A robot's spinning mop needs a case for its gears that also carries the motor, the mop's spindle and the actuator that presses the mop down; 100,000 a year, working just above a wet floor. Take the motor's axis at its mounting face as datum, with x toward the spindle and z down: the motor stands above, 27.7 mm across, with a 10 mm spigot and M2.5 threads at y ±8.5; below, three stages of 14 and 53 teeth, module 0.6, turn on 2.5 mm pins at x 20.1 and 40.2 and on a spindle at x 60.3, which runs in a 10 x 19 x 5 ball bearing at z -2 to 3, and a cover closes the case at z 18. The actuator's flange lies at z -25.5, with screws at y ±15.2 from the spindle, and pushes with up to 30 N; the chassis has bosses at x 30, y ±23.5, z 18, and the mop takes 0.6 N m at most.

Pins and bearing are pressed in and the screws form their own threads, so the case needs a plastic that yields before it cracks. I choose unfilled PBT: it yields at about 4% strain, against 1.1% from the bearing's press fit and 1.6% from the pins', and water opens the bearing's 18.8 mm bore by only about 0.02 mm, which leaves 0.18 mm of the 0.2 mm press. PA6 would also yield before it cracks, but it doesn't suit the wet floor: it grows by about 0.6% in room air and 2% when soaked, which would open the bore by 0.11 to 0.38 mm, so the bearing could come loose.

The largest gear has a tip radius of 16.5 mm. With 0.8 mm of clearance and a 1.9 mm wall, the case becomes a long oval with ends of radius 19.2 mm. It is a cup that opens downward. This one piece locates bearing, pins and motor, so their distances don't depend on how two pieces are joined.

The bearing sits in a 23 mm boss, bored 18.8 mm for the press fit. A 10 mm high sleeve surrounds the motor's end. Two posts carry the actuator, 15 N each, and two ears at the open rim rest on the chassis. Everything points along the axes, so the mould needs no slides.

The model, in FreeCAD:

```python
"""Fixed mop case, of unfilled PBT: PA6 would swell with water and loosen the bearing."""

import math
import FreeCAD as App
import Part
from FreeCAD import Vector

DRAFT = 0.6
WALL = 2
SMALL_PILOT, SMALL_CLEAR, SMALL_BOSS = 1.7, 2.5, 4.6  # for 2.2 thread-forming screws
SIDES = (1, -1)
MODULE = 0.6
PINION = 14
WHEEL_TEETH = 53
STAGE = MODULE * (PINION + WHEEL_TEETH) / 2
ARM = 3 * STAGE  # from motor to spindle: three stages, 54 : 1
CASE_R, CASE_DEPTH, PIN_D = 19.2, 18, 2.5
CASE_SCREWS = [(2.5 * STAGE, 16.7), (2.5 * STAGE, -16.7), (-15.2, 0)]
MOTOR_PITCH = 8.5
CLUSTER_Z, FINAL_EXTRA = (7.8, 3.5), 1.2  # the last pinion is this much wider
PIN_FEET = (0.9, -1.1)
LIFT_EAR = 15.2
MOP_TOP = 46
MOP_EARS, MOP_LIFT_Z = [(30, s * 23.5) for s in SIDES], 71.5


def polar(r, angle, at=(0, 0)):
    return (at[0] + r * math.cos(math.radians(angle)), at[1] + r * math.sin(math.radians(angle)))


def tan(angle):
    return math.tan(math.radians(angle))


def belt(start, end, r, level):
    """The outline of a belt round two circles of radius r, counter-clockwise."""
    a, b = Vector(start[0], start[1], level), Vector(end[0], end[1], level)
    way = (b - a).normalize() * r
    side = Vector(way.y, -way.x, 0)
    return Part.Wire([
        Part.LineSegment(a + side, b + side).toShape(),
        Part.Arc(b + side, b + way, b - side).toShape(),
        Part.LineSegment(b - side, a - side).toShape(),
        Part.Arc(a - side, a - way, a + side).toShape(),
    ])


def prism(outline, a, b, grow=0):
    """The belt outline (start, end, radius), from level a to level b, narrowing by the draft."""
    start, end, r = outline
    r += grow
    return Part.makeLoft([belt(start, end, r, a), belt(start, end, r - abs(b - a) * tan(DRAFT), b)], True, True)


def cone(u, v, d, a, b, grow=0, draft=DRAFT):
    """A round feature, from level a to level b, narrowing by the draft."""
    r, length = d / 2 + grow, abs(b - a)
    return Part.makeCone(r, r - length * tan(draft), length, Vector(u, v, a), Vector(0, 0, b - a))


def rod(u, v, d, a, b):
    return Part.makeCylinder(d / 2, abs(b - a), Vector(u, v, min(a, b)))


def rib(outline, foot, tip):
    """A rib or boss that has this outline at its tip."""
    return prism(outline, foot, tip, grow=abs(tip - foot) * tan(DRAFT))


def bosses(spots, d, foot, tip):
    return [cone(*s, d, foot, tip, grow=abs(tip - foot) * tan(DRAFT)) for s in spots]


def lead_in(spots, d, mouth, way, size=0.4):
    """Chamfers the mouths of holes that run on toward `way`."""
    return [cone(*s, d + 2 * size, mouth, mouth + way * 1.5 * size, draft=45) for s in spots]


def holes(spots, d, a, b):
    return [rod(*s, d, a, b) for s in spots]


def pilots(spots, d, mouth, end):
    """Deep holes, with draft for their core pins."""
    return [cone(*s, d, mouth, end, grow=0.03) for s in spots]


def cup(outline, rim, end, wall, inside):
    """An even shell, open at the rim, with the ribs and bosses that stand inside it."""
    room = prism(outline, rim, end - math.copysign(wall, end - rim), -wall)
    return prism(outline, rim, end).cut(room.cut(inside))


def wall_boss(at, angle, d):
    """The outline of a boss that runs on into the wall lying toward that angle."""
    return at, polar(6, angle, at), d / 2


def case_outline():
    return (0, 0), (ARM, 0), CASE_R


def gear_case(sleeve):
    """Three spur stages from the motor at the origin to the output at ARM. The motor stands on z = 0, outside."""
    pins = [(STAGE, 0), (2 * STAGE, 0)]
    case = cup(case_outline(), CASE_DEPTH, 0, 1.9, [rib(wall_boss(s, a, 4.4), 1, CASE_DEPTH + 1) for s, a in zip(CASE_SCREWS, (90, -90, 180))])

    solids = []
    for pin, z in zip(pins, (CLUSTER_Z[0], CLUSTER_Z[1] - FINAL_EXTRA)):
        solids += bosses([pin], 5.6, 1, z - 0.1)
    solids.append(cone(0, 0, 32.1, 0.5, -sleeve))
    solids.append(cone(ARM, 0, 23, 0.5, -3))
    solids.append(rod(ARM, 0, 23, 1, 3))
    solids += bosses(pins[1:], 5.6, 0.5, PIN_FEET[1] - 0.9)
    case = case.multiFuse(solids).removeSplitter()

    cuts = [cone(0, 0, 28.4, -sleeve, 0)]
    cuts += holes([(ARM, 0)], 18.8, 3, -2)
    cuts += lead_in([(ARM, 0)], 18.8, 3, -1, 0.5)
    cuts += holes([(ARM, 0)], 15, -3, 0)
    cuts += holes([(0, 0)], 10.2, 0, 2)
    cuts += holes([(0, s * MOTOR_PITCH) for s in SIDES], 2.7, 0, 2)
    for pin, foot in zip(pins, PIN_FEET):
        cuts += holes([pin], PIN_D - 0.04, foot, 9)
    cuts += pilots(CASE_SCREWS, SMALL_PILOT, CASE_DEPTH, CASE_DEPTH - 12)
    for tool in cuts:
        case = case.cut(tool)
    return case.removeSplitter()


def mop_case():
    posts = [(ARM, s * LIFT_EAR) for s in SIDES]
    case = gear_case(10).multiFuse(bosses(posts, SMALL_BOSS, 0.5, MOP_TOP - MOP_LIFT_Z))
    return case.cut(pilots(posts, SMALL_PILOT, MOP_TOP - MOP_LIFT_Z, MOP_TOP - MOP_LIFT_Z + 12)).removeSplitter()


def make_fixed_mop_case():
    ears = []
    for x, y in MOP_EARS:
        root, end = math.copysign(CASE_R - 1, y), y * 1.15
        ear = Part.makeBox(7.2, abs(end - root), WALL, Vector(x - 3.6, min(root, end), CASE_DEPTH - WALL))
        corners = [e for e in ear.Edges if e.BoundBox.ZLength > WALL / 2 and abs(e.CenterOfMass.y) > CASE_R]
        ears.append(ear.makeFillet(3, corners))
    case = mop_case().multiFuse(ears).removeSplitter()
    return case.cut(holes(MOP_EARS, SMALL_CLEAR, CASE_DEPTH - WALL, CASE_DEPTH)).removeSplitter()


result = make_fixed_mop_case()
Part.show(result)
```
